One end of the machine's cabinet needs a removable panel that also lets cooling air through for the servo drives. Forty a year.

The opening between welded corner posts and rails is 1100 wide and 548 high; take its middle, at the outer face, as datum. The posts are 50 mm square. M5 screws pass through them from the sides, 261 above and below the middle and 25 behind the face. Nobody can reach behind the panel to hold a nut.

A 120 mm fan with a filter, 0.3 kg, sits inside at 350 to one side and 120 up, with four fixings on a 105 mm square. Air leaves at the same height on the other side. Fingers must stay out. The face is wiped down and should match brushed stainless doors.

The panel is a shallow tray of 1.5 mm brushed 304, 1098 × 546, so it drops into the opening with 1 mm all round. Washers take up the welded posts' tolerance.

Its ends fold back 36, which puts the screw line, 25 behind the face, on solid sheet. There, 6.4 mm holes take press-in M5 nuts, so each screw is driven from outside. Top and bottom fold back only 15, enough to stiffen the long edges.

Air passes through two groups of nine slots, 90 × 5 at 10 pitch: about 4000 mm² each, and too narrow for a finger. Four 5.5 mm holes hold fan and filter. All openings are laser cut with the blank, so they need no punch. Cut edges are broken and brushed, because the panel is lifted by hand.

The part in CadQuery (millimetres):

```python
"""Vent panel."""

import math
import cadquery as cq

SIDES = (-1, 1)
CLEARANCE = {3: 3.4, 4: 4.5, 5: 5.5, 6: 6.6, 8: 9, 10: 11, 12: 13.5}
SHEET = 1.5
EDGE_BREAK = 0.25
CLINCH_HOLE = 6.4


def grid(xs, ys):
    return [(x, y) for x in xs for y in ys]


def pair(size):
    return (-size / 2, size / 2)


WIDTH = 1200
TUBE = 50
END_RAIL = WIDTH - 2 * TUBE
DOOR_DEEP = 15
PANEL_H, PANEL_FLANGE, PANEL_SCREWS, PANEL_PLAY = 546, 36, pair(522), 1
PANEL_L = END_RAIL - 2 * PANEL_PLAY  # washers pack it to the welded frame
FAN_AT = (-350, 120, 0)
FAN_SCREWS = grid(pair(105), pair(105))


def flange(reach, bend, wall, height, t):
    """A wall folded up at reach toward +x, inside radius t; bend and wall are the widths of the bend and the flat above it."""
    x, z = reach - 2 * t, 2 * t
    k = math.sqrt(0.5)
    fold = (
        cq.Workplane("XZ")
        .moveTo(x, 0)
        .threePointArc((x + 2 * t * k, z - 2 * t * k), (reach, z))
        .lineTo(reach - t, z)
        .threePointArc((x + t * k, z - t * k), (x, t))
        .close()
        .extrude(bend / 2, both=True)
    )
    flat = (
        cq.Workplane("XY", origin=(reach - t / 2, 0, z))
        .box(t, wall, height - z, centered=(True, True, False))
        .faces("<X or >X")
        .edges("not <Z")
        .chamfer(EDGE_BREAK)
    )
    return fold.union(flat)


def pan(length, width, end_height, side_height, t=SHEET):
    """A sheet on z = 0 with four walls folded up; the end walls cover the corners."""
    body = cq.Workplane("XY").box(length - 4 * t, width - 4 * t, t, centered=(True, True, False))
    end = flange(length / 2, width - 4 * t, width, end_height, t)
    side = flange(width / 2, length - 4 * t, length - 2 * t - 0.6, side_height, t)
    for angle in (0, 180):
        body = body.union(end.rotate((0, 0, 0), (0, 0, 1), angle))
        body = body.union(side.rotate((0, 0, 0), (0, 0, 1), angle + 90))
    return body


panel = pan(PANEL_L, PANEL_H, PANEL_FLANGE, DOOR_DEEP)

clinch_holes = (
    cq.Workplane("YZ", origin=(-PANEL_L / 2, 0, 0))
    .pushPoints(grid(PANEL_SCREWS, [TUBE / 2]))
    .circle(CLINCH_HOLE / 2)
    .extrude(PANEL_L)
)
panel = panel.cut(clinch_holes)

# fan inlet and outlet
vents = (
    cq.Workplane("XY")
    .pushPoints(grid([side * FAN_AT[0] for side in SIDES], [FAN_AT[1] + 10 * k for k in range(-4, 5)]))
    .slot2D(90, 5)
    .extrude(SHEET)
)
panel = (
    panel.cut(vents)
    .edges(cq.selectors.BoxSelector((-400, FAN_AT[1] - 50, -1), (400, FAN_AT[1] + 50, 2)))
    .edges("not |Z")
    .chamfer(EDGE_BREAK)
)

fan_holes = (
    cq.Workplane("XY", origin=FAN_AT)
    .pushPoints(FAN_SCREWS)
    .circle(CLEARANCE[5] / 2)
    .extrude(SHEET)
)
result = panel.cut(fan_holes)
```
